- Closes the filling opening of a spray tank by hand, several times a day, often with wet gloves.
- Datum: the tank's surface at the foot of the neck.
- Polyethylene neck: 96 x 3 mm male thread from 8 to 19 mm up; its flange is 104 mm across and 3 mm high.
- A flat rubber ring, 92.4 x 78 x 2 mm, lies on the neck's end and should be squeezed to 1.6 mm.
- The neck stands in a round well, about 148 mm across near its floor and 22 mm deep.
- The pump draws 3.5 l/min from the tank, so air must get in.
- Copper and lime residues, sun, mud.
- 50 a year.

Grip and air supply shape this cap; the thread is given.

It is turned from black acetal bar, which is stiff, takes a clean thread and runs smoothly on polyethylene; natural acetal would chalk and crack in the sun. A mould wouldn't pay for 50 a year. The wall outside the thread is 5 mm, which makes it 106 mm across and leaves about 21 mm all round for fingers in the well. Sixteen flutes, milled 2 mm deep, give wet gloves a hold.

The skirt reaches 15 mm below the sealing floor and ends 2.6 mm above the neck's flange, so the cap tightens on the rubber and not on the flange. Its thread stops 5 mm below the sealing floor, so about 7.6 mm engages, two and a half turns. The top is 4 mm thick.

A 2 mm hole in the middle lets air in. At 3.5 l/min it costs only about 0.6 kPa. A few drops may slosh out through it.

CAD program (FreeCAD, mm):

```python
"""Filler cap. z = 0 is the floor on which the seal lies, 20.6 mm above the tank's surface; the mouth is toward -z."""

import math

import FreeCAD as App
import Part
from FreeCAD import Vector

FILLER_THREAD = (96, 3)
CAP_WALL = 5


def polar(length, angle):
    return length * math.cos(math.radians(angle)), length * math.sin(math.radians(angle))


def ring(count, diameter, first=0):
    return [polar(diameter / 2, first + 360 * k / count) for k in range(count)]


def half(*points):
    """Half of a turned piece's section, as (radius, z)."""
    corners = [Vector(x, 0, z) for x, z in points]
    return Part.Face(Part.makePolygon(corners + corners[:1]))


def drill(shape, spots, d):
    """Holes along z, right through."""
    return shape.cut([Part.makeCylinder(d / 2, 2000, Vector(x, y, -1000)) for x, y in spots])


CAP_DEEP = 15
CAP_TOP = 4
FLUTE_D, FLUTE_OFF = 10, 3
CAP_FLUTES, CAP_VENT = {"filler": 16, "drain": 6}, 2
thread = FILLER_THREAD
flutes = CAP_FLUTES["filler"]
vent = CAP_VENT

d, pitch = thread
r = d / 2 + CAP_WALL
section = half((d / 2, -CAP_DEEP), (r, -CAP_DEEP), (r, CAP_TOP - 1.5), (r - 1.5, CAP_TOP), (0, CAP_TOP), (0, 0), (d / 2, 0))
cap = section.revolve(Vector(0, 0, 0), Vector(0, 0, 1), 360)
cap = drill(cap, ring(flutes, 2 * (r + FLUTE_OFF)), FLUTE_D)
if vent:
    cap = drill(cap, [(0, 0)], vent)

result = cap
Part.show(result)
```
